- Holds the thrust bearings of a ball screw in the rear of an actuator body, and centres the belt case behind it.
- Datum: floor of the body's seat, z = 0, z running backward.
- Body: 23 mm bore ahead of the floor, 26 mm bore from the floor to z 6, 27.2 mm relief to z 8, M27 x 1 from z 8 to the end face at z 14. The belt case seats on that face and has a 22 mm hole 3.5 mm deep.
- Bearings: two 606 (6 x 17 x 6) with a 0.1 mm shim between, from z 4. A ring with M18 x 0.75 thread, 4 mm long, clamps them from behind.
- Front: a soft stop, 21.8 mm across and 4 mm thick, with a 23 x 0.9 mm bead at its foot, snaps in and stands 2 mm proud of z 0.
- A 9 mm spacer turns in the middle.
- A pulley flange turns at z 21.
- Thrust 74 N. Tightened with 5 N m.
- 3,000 a year.

Bearings, body and belt case must share one axis, so spigot, pilot, bearing seat and both threads are turned in one chucking, from 6061.

The spigot is 25.97 mm and seats on the body's floor. The M27 thread behind it ends at a shoulder at z 13.7, 0.3 mm below the body's end, so the belt case rests on the body and not on this piece. A 21.97 mm pilot runs on to z 20, 1 mm short of the pulley's flange.

Inside, the front recess is 22 mm across and 2 mm deep, with a 23.2 mm groove for the stop's bead. A 2 mm lip with a 14 mm bore backs the first outer ring and clears the spacer. The 17 mm seat is followed by a relief and the M18 thread. The pilot's wall over that relief is 1.8 mm.

Four slots, 2.5 mm wide and 1.2 mm deep, in the rear face take a pin socket for the 5 N m.

The part in OpenSCAD (millimetres):

```openscad
// Bearing housing.

$fn = 96;
eps = 0.01;

SLIP = 0.03;
EDGE = 0.3;
LEAD_IN = 0.5;

SEAT_D = 26;
REAR_SEAT = 14;
HOUSING_THREAD = 27;
BUMPER_D = 22;
BUMPER_RECESS = 2;
BUMPER_GROOVE_D = 23.2;  // takes the bumper's bead
BUMPER_GROOVE_W = 1.1;
THRUST_BEARING = [6, 17, 6];
HOUSING_L = 20;
HOUSING_LIP = 4;
HOUSING_BORE = 14;
PILOT_D = 22;
RETAINER_THREAD = 18;
SPANNER_SLOT = [2.5, 1.2];
HOUSING_RELIEF = [18.3, 15.2, 16.7];  // diameter, from, to
SPIGOT_L = 6.2;
HOUSING_THREAD_Z = 7.7;
HOUSING_SHOULDER = REAR_SEAT - 0.3;  // the belt box seats on the body, clear of this shoulder
SHOULDER_CHAMFER = 0.7;

HOUSING_SPIGOT = [
    [SEAT_D - SLIP - 2 * EDGE, 0],
    [SEAT_D - SLIP, EDGE],
    [SEAT_D - SLIP, SPIGOT_L]
];
HOUSING_REAR = [
    [HOUSING_THREAD, HOUSING_THREAD_Z],
    [HOUSING_THREAD, HOUSING_SHOULDER - SHOULDER_CHAMFER],
    [HOUSING_THREAD - 2 * SHOULDER_CHAMFER, HOUSING_SHOULDER],
    [PILOT_D - SLIP, HOUSING_SHOULDER],
    [PILOT_D - SLIP, HOUSING_L - LEAD_IN],
    [PILOT_D - SLIP - 2 * LEAD_IN, HOUSING_L]
];
// From the top down, to close the outline
HOUSING_INSIDE = [
    [RETAINER_THREAD, HOUSING_L],
    [RETAINER_THREAD, HOUSING_RELIEF[2]],
    [HOUSING_RELIEF[0], HOUSING_RELIEF[2]],
    [HOUSING_RELIEF[0], HOUSING_RELIEF[1]],
    [THRUST_BEARING[1], HOUSING_RELIEF[1]],
    [THRUST_BEARING[1], HOUSING_LIP],
    [HOUSING_BORE, HOUSING_LIP],
    [HOUSING_BORE, BUMPER_RECESS],
    [BUMPER_GROOVE_D, BUMPER_RECESS],
    [BUMPER_GROOVE_D, BUMPER_RECESS - BUMPER_GROOVE_W],
    [BUMPER_D, BUMPER_RECESS - BUMPER_GROOVE_W],
    [BUMPER_D, EDGE],
    [BUMPER_D + 2 * EDGE, 0]
];

// Half section of a turned piece, from [diameter, z] points.
module section(outline) {
    polygon([for (p = outline) [p[0] / 2, p[1]]]);
}

// Four slots for a pin socket, in an end face at z.
module spanner_slots(z) {
    width = SPANNER_SLOT[0];
    depth = SPANNER_SLOT[1];
    for (a = [0, 90])
        rotate([0, 0, a])
            translate([-SEAT_D / 2, -width / 2, z - depth])
                cube([SEAT_D, width, depth + eps]);
}

difference() {
    rotate_extrude()
        section(concat(HOUSING_SPIGOT, HOUSING_REAR, HOUSING_INSIDE));
    spanner_slots(HOUSING_L);
}
```
